In a chilled drink cabinet the cold steel liner must not touch the warm steel shell at the door opening. This part closes the gap along one upright side, left or right.

Measure from the shell's front plane and the liner's outer side face. The liner is 1 mm steel, begins 12 mm behind the front plane and is 1,630 mm tall. The shell's flange lies in the front plane, with its edge 13 mm outward from the liner's face. The shell's opening is 1,656 mm tall. Similar closures at top and bottom are 884 mm long, as wide as the liner, and end against this part.

Polyurethane is foamed behind it later and must not run out at the front. The temperature difference is about 30 K. There is no other load. We need 6,000 a year.

The part has to bridge 13 mm without carrying heat, and hold on to a liner edge that starts 12 mm back. An angle does both, so I saw it from rigid PVC angle with no further work.

The long leg is 25 mm: 12 mm reach from the front plane to the liner's edge, and 13 mm lie behind the liner as a glued lap. The short leg is 12.5 mm and closes the front to within 0.5 mm of the shell's flange, so the parts go together without force. But the part alone doesn't keep the foam in: polyurethane would run out through that 0.5 mm slit, and through the like one at each end, while it is still liquid. So before foaming, the slits are covered from the front with 25 mm adhesive tape, half on the PVC and half on the flange, which is peeled off once the foam has set.

The wall is 2 mm. PVC conducts about 0.16 W/mK against 50 for steel, so this wall passes 0.16 x 2 / (50 x 1), or 1/156, of what a 1 mm steel flange would.

The length is 1,655 mm, 1 mm less than the opening. It runs past the liner at both ends and so fills the corners, where the top and bottom closures butt against it with square cuts.

CAD program (CadQuery, mm):

```python
"""Side thermal break."""

import cadquery as cq

LINER = 1
FLOOR = 161
CEILING = 1789
BREAK_STRIP = (12.5, 25, 2)
BREAK_Z = (FLOOR - LINER, CEILING + LINER)
BREAK_LENGTH = BREAK_Z[1] - BREAK_Z[0] + 2 * BREAK_STRIP[0]


def thermal_break(length):
    """An angle whose long leg is glued behind the liner's edge; the short one closes the front as far as the shell."""
    front, side, wall = BREAK_STRIP
    return (
        cq.Workplane("XY")
        .polyline([(0, 0), (front, 0), (front, wall), (wall, wall), (wall, side), (0, side)])
        .close()
        .extrude(length / 2, both=True)
    )


# The 0.5 mm slits to the shell are taped from the front until the foam has set
result = thermal_break(BREAK_LENGTH)
```
